Design the shaft that carries a latch's folding handle through its pan, 12,000 a year. Zero is the front of the pan's floor, plus is outward.

The handle pivots on a 5 mm cross pin at +16. Its slot is 12.6 mm wide and, with the handle raised, closes in a half round centred at +21. A collar with a 12.2 mm bore slides on the shaft down to +3.8. A spring of 22.2 mm inside diameter surrounds it from the floor up.

On the floor lies a washer 1.6 thick with a 12.2 mm bore, and round it an O-ring of 21 mm outside diameter; you press on both. The washer's sleeve is the bearing, from 0 to -1.9.

Behind, a cam at -2.6 to -6.6 has a 12.2 mm hole with flats 8.2 apart. A tongue at -18.6 to -22.6 has a 10.2 mm hole with the same flats. M10 x 1 nuts hold both, the last ending at -34. Loads are 8 N m from pin to cam, and 48 N along the axis, 57 mm off it. It gets wet and salty.

The shaft stands wet under its O-ring, where a worn coating would rust and cut the rubber. So it is stainless 304, polished.

Cold heading makes the 12 mm body and upsets the 21 x 2 flange that presses on washer and O-ring. The flange ends at +3.6, below the collar, and fits inside the spring. The M10 x 1 thread is rolled and stops 1 mm short of the shoulder, so no undercut weakens it.

Two flats, 8 apart, are milled from the tip to -2. In front of that the shaft is fully round, for the sleeve. The 12 mm body runs on to -5.1, so the cam is driven by the thick part for 2.5 mm.

The off-centre pull bends the threaded part with 48 x 57 = 2.7 N m. Even counting only the 8 mm circle between the flats, that is 54 MPa.

The tip reaches -36, 2 mm past the last nut. The outer end is rounded by 1 mm, so the handle can swing over it.

The part in FreeCAD (millimetres):

```python
"""Shaft. Its axis is z, plus is outward, and z = 0 lies 21 mm in front of the pan's floor, at the brief's +21."""

import FreeCAD as App
import Part
from FreeCAD import Vector

RECESS_D = 21
PAN_T = 2
PAN_BACK = -RECESS_D - PAN_T
PIVOT_Z = -5
PIVOT_D = 5
SHAFT_D, SHAFT_TOP, SHAFT_EDGE = 12, 2, 1
SHAFT_FLANGE_D = 21
SHAFT_FLANGE_T = 2
WASHER_T = 1.6
THRUST_T = 0.5
END_FLOAT = 0.1
THREAD = 10
FLATS = 8
SHAFT_TIP = -57
SEAT_L = 2.5  # the flats run on into the full shaft and drive the locking cam there
CAM_Z = PAN_BACK - THRUST_T - END_FLOAT

shaft = Part.makeCylinder(
    SHAFT_D / 2, SHAFT_TOP - CAM_Z + SEAT_L, Vector(0, 0, CAM_Z - SEAT_L)
)
top_edges = [e for e in shaft.Edges if e.BoundBox.ZMin > SHAFT_TOP - 0.01]
shaft = shaft.makeFillet(SHAFT_EDGE, top_edges)

thread = Part.makeCylinder(
    THREAD / 2, CAM_Z - SEAT_L - SHAFT_TIP, Vector(0, 0, SHAFT_TIP)
)
flange = Part.makeCylinder(
    SHAFT_FLANGE_D / 2, SHAFT_FLANGE_T, Vector(0, 0, WASHER_T - RECESS_D)
)
flats = [
    Part.makeBox(
        THREAD, SHAFT_D, PAN_BACK - SHAFT_TIP, Vector(x, -SHAFT_D / 2, SHAFT_TIP)
    )
    for x in (-FLATS / 2 - THREAD, FLATS / 2)
]
pivot = Part.makeCylinder(
    PIVOT_D / 2, 2 * SHAFT_D, Vector(-SHAFT_D, 0, PIVOT_Z), Vector(1, 0, 0)
)

result = shaft.multiFuse([thread, flange]).cut(flats + [pivot]).removeSplitter()
Part.show(result)
```
